Ten times a year we fix a nylon plate to the metal spacer of a brace's hinge, from the side that faces the patient's skin. We need the fastener.

Work from its seat in the plate. The pocket around the seat is 18.2 mm across and 2.8 mm deep, and nothing may stand out of it, since a foam pad is glued over. Under the seat come 3.2 mm of nylon with an 8.1 mm hole, then the spacer, tapped M8 right through. Another bolt enters that thread from the far side, and its tip stops 14.1 mm from your seat.

Dowels carry the hinge's torque. The fastener only holds the plate against the spacer's 30 mm base, but a push on the brace's handle can tilt that joint with 11 N m. The nylon must not creep away under the head over years of use.

A standard low head, 13 mm across, would press on only 81 mm² of nylon. This one is 18 mm, which gives 203 mm². Tightened with 3 N m it pulls about 3 / (0.2 x 0.008) = 1875 N, so the nylon sees 9 MPa instead of 23.

Tilting about the base's rim asks for 11 N m / 14.7 mm = 748 N, about 40% of that preload.

The head is 2.5 mm high and lies 0.3 mm below the plate's face. The shank is 13 mm long: 3.2 mm passes the nylon, 9.8 mm lies in the spacer, and 1.1 mm stays free before the other bolt's tip.

No standard M8 socket screw has so wide and low a head, so it is turned and threaded from 7075-T6 bar, which is light and strong enough for the broached 5 mm hexagon. The socket is 2.5 mm deep, the whole height of the head.

CAD program (CadQuery, mm):

```python
"""Pivot screw."""

import math
import cadquery as cq

EDGE = 0.5
M8 = 8
BOLT_KEY = 5
CAP_D = 18
CAP_H = 2.5
CAP_SCREW_LEN = 13
CAP_KEY_DEPTH = 2.5


def drill_point(d):
    return d / 2 / math.tan(math.radians(59))


def turned(points):
    """A turned piece from its half section (radius, z)."""
    return cq.Workplane("XZ").polyline(points).close().revolve(360, (0, 0, 0), (0, 1, 0))


def drilled(d, depth):
    """A drilled hole from z = 0 down, with its point."""
    return turned([(0, 0), (d / 2, 0), (d / 2, -depth), (0, -depth - drill_point(d))])


def pivot_shank(length, head_d, head_h):
    """M8 thread and head."""
    return [(0, -length), (M8 / 2 - 1, -length), (M8 / 2, 1 - length), (M8 / 2, 0), (head_d / 2, 0), (head_d / 2, head_h - EDGE), (head_d / 2 - EDGE, head_h)]


def key_socket(depth):
    return (
        cq.Workplane("XY")
        .polygon(6, BOLT_KEY / math.cos(math.radians(30)))
        .extrude(-depth)
        .union(drilled(BOLT_KEY, depth))
    )


# draws the inner plate onto the spacer's base with 3 N m, which the nylon bears for good
screw = turned([*pivot_shank(CAP_SCREW_LEN, CAP_D, CAP_H), (0, CAP_H)]).cut(
    key_socket(CAP_KEY_DEPTH).translate((0, 0, CAP_H))
)

result = screw
```
